A robot hand has five joints, four knuckles and the thumb's swing, that share one hinge pin. Distances are from the joint's middle, in mm.

- The moving fork's ears run from 6.95 to 9.0 on each side, bored 3.02. Each has a well outside, 4.8 across and 0.5 deep.
- Between the ears the pin runs in two bronze bushes, bored 3.03 and centred at 4.5, and through a gear wheel bored 3.02.
- Neighbouring fingers leave only 1.5 between their ears.
- The pin must turn with the fork, stay in place, and come out again for repair.
- Worst load: 7 N m across the joint, at rest, from 8 kg on the thumb.
- 10,000 a year.

The side moment settles the material. Over ears 15.4 mm apart, 7 N m gives 450 N at each, acting about 3.2 mm outside the bush's centre. The screw's drilled hole, 1.25 mm wide, reaches just past that centre, so the 3 mm pin bends there with 450 × 3.2/2.57 = 560 MPa, and I use 42CrMo4, turned, hardened and ground, which also wears well in bronze.

Only one short land, 3.04 mm across and 1.1 long under the head, is tight in its ear. It makes the pin turn with the fork. The rest is 3.00 mm and slides through wheel and bushes with its grease on, with no adhesive near them.

The pin is 17.1 mm long under its head, 0.1 more than the fork measures from well floor to well floor. An M1.6 screw in the far end seats on the pin, not on the ear, so that it keeps the pin in without squeezing the fork. A pin of just 17 mm could come out 0.08 mm shorter than its fork, and the screw would clamp the ear. I hold the pin to ± 0.03 mm and ask the fork's designer for 17 ± 0.05 mm between the well floors, so at least 0.02 mm stays free under the screw's head, which stands 0.2 mm proud. Each head is 4.5 mm across and 0.6 high, and the pin's own stands just 0.1 mm proud.

The part in OpenSCAD (millimetres):

```openscad
// Knuckle pin. Origin under the head, 8.5 from the joint's middle; the shank runs up z.

$fn = 96;

PITCH = 0.35;  // coarse thread, M1.6
POINT = 140;  // drill point, degrees
PIN_D = 3;
PIN_PRESS = 0.02;
// bore of ears and wheels; the wells sink the heads
PIN_SEAT = 3.02;
PIN_LAND = 1.1;
PIN_WELL = [4.8, 0.5];
// the screw seats on the pin, and leaves the ears free
PIN_HEAD = [4.5, 0.6];
PIN_SCREW = [1.6, 3];
PIN_SPARE = 0.1;  // the pin's end stands this far past the well's floor; pin ± 0.03, fork ± 0.05
FORK_OUT = 9;
EDGE = 0.3;
KNUCKLE_PIN_L = 2 * (FORK_OUT - PIN_WELL[1]) + PIN_SPARE;

// Tapped hole with its drilled core, from the origin up z.
module tapped(d, depth, eps = 0.3) {
    core = d - PITCH;
    deep = depth + 1.6 * PITCH;
    point = core / 2 / tan(POINT / 2);
    rotate_extrude()
        polygon([
            [0, -eps],
            [d / 2, -eps],
            [d / 2, depth],
            [core / 2, depth],
            [core / 2, deep],
            [0, deep + point]
        ]);
}

module pin(length) {
    head = PIN_HEAD[0];
    high = PIN_HEAD[1];
    land = (PIN_SEAT + PIN_PRESS) / 2;
    shank = PIN_D / 2;
    difference() {
        rotate_extrude()
            polygon([
                [0, -high],
                [head / 2 - EDGE, -high],
                [head / 2, EDGE - high],
                [head / 2, 0],
                [land, 0],
                [land, PIN_LAND],
                [shank, PIN_LAND],
                [shank, length - EDGE],
                [shank - EDGE, length],
                [0, length]
            ]);
        translate([0, 0, length])
            rotate([180, 0, 0])
                tapped(PIN_SCREW[0], PIN_SCREW[1] + 0.6);
    }
}

pin(KNUCKLE_PIN_L);
```
